In a 1.4 m waiter robot, this part joins the chassis to the column that carries body, arms and head. Sizes in mm from the column's axis, x forward.
- Rests on four pillars with M8 threads at (110, ±77) and (-62, ±142).
- Column foot on top: four M8 at (±36, ±70); cables pass down its middle in a 40 hole.
- A push of 100 N, 821 above, brings 82 N m.
- Suspension springs press up with 49 to 79 N at (0, ±120), each round an M6 bolt.
- Body shell: M5 screws at (±90, ±134).
- Two speakers facing down at (90, ±34): 54 cone, M4 on a 53 square.
- M20 cable glands at (40, ±103).
- A battery 74 × 140, centred at (-96, 0), lifts out through it. Beside it, 6 mm levers with 12 mm knobs at (-75, ±84) sway 13 fore and aft.
- Keep within x -160 to 145 and y ±165, corners well rounded.
- Dry indoor space; 200 a year.

Everything here meets in one plane, so a flat plate does the job, laser-cut from S235 with no tool to pay for.

It is 5 mm thick. The column's 82 N m goes into pillars 172 mm apart as 477 N front and rear. At the front column bolts that makes 477 × 74 = 35 N m. Spread over the 254 mm that bolt and gland holes leave there, the stress is about 33 MPa. The same 5 mm gives an M5 thread six turns, so shell and speaker screws go straight into the plate.

The battery window is 80 × 146 mm, 3 mm clear all round. A second window, 42 × 186 mm, overlaps it and opens a notch on each side for the levers. It is longer than the knobs need, because the levers sway with the suspension. The outline is 280 × 310 mm with 20 mm corners, which keeps it clear of the rounded shell.

CAD program (build123d, mm):

```python
"""Top deck."""

from build123d import *

PILLARS = [(110, 77), (110, -77), (-62, 142), (-62, -142)]
DECK_X, DECK_SIZE, TOP_T = -8, (280, 310, 20), 5
HEM_STUD_AT = (90, 134)
TRUNK_HOLE = 40
LEVER_WINDOW = (42, 186, 3)
GLAND_AT = (40, 103)
GLAND_D = 20
BATTERY_X = -96
BATTERY_SIZE = (74, 140, 150)
SPEAKER_AT = (90, 34)
SPEAKER_HOLES = 53
SPEAKER_CONE = 54
AXLE_X = 30
SWING_Y = 120
SPRING_X = -30
FOOT_BOLT = (36, 70)
CLEAR = {3: 3.4, 4: 4.5, 5: 5.5, 6: 6.6, 8: 9}  # clearance holes
SIDES = (1, -1)


def four(x, y):
    return [(a * x, b * y) for a in SIDES for b in SIDES]


def hole_pattern(centres, spacing):
    return [(x + u, y + v) for x, y in centres for u, v in four(spacing[0] / 2, spacing[1] / 2)]


def both(x, y):
    return [(x, s * y) for s in SIDES]


SPRINGS = both(AXLE_X + SPRING_X, SWING_Y)
SPEAKER_SCREWS = hole_pattern(both(*SPEAKER_AT), (SPEAKER_HOLES,) * 2)
BATTERY_WINDOW = (BATTERY_SIZE[0] + 6, BATTERY_SIZE[1] + 6, 3)

with BuildPart() as part:
    with BuildSketch():
        with Locations((DECK_X, 0)):
            RectangleRounded(*DECK_SIZE)
        with Locations((BATTERY_X, 0)):
            RectangleRounded(*BATTERY_WINDOW, mode=Mode.SUBTRACT)
        with Locations((BATTERY_X + (BATTERY_WINDOW[0] - LEVER_WINDOW[0]) / 2, 0)):
            RectangleRounded(*LEVER_WINDOW, mode=Mode.SUBTRACT)
        for places, d in ((PILLARS + four(*FOOT_BOLT), CLEAR[8]), (SPRINGS, CLEAR[6]), (four(*HEM_STUD_AT), 5), (SPEAKER_SCREWS, 4), (both(*SPEAKER_AT), SPEAKER_CONE),
                          ([(0, 0)], TRUNK_HOLE), (both(*GLAND_AT), GLAND_D + 0.5)):
            with Locations(*places):
                Circle(d / 2, mode=Mode.SUBTRACT)
    extrude(amount=TOP_T)

result = part.part
```
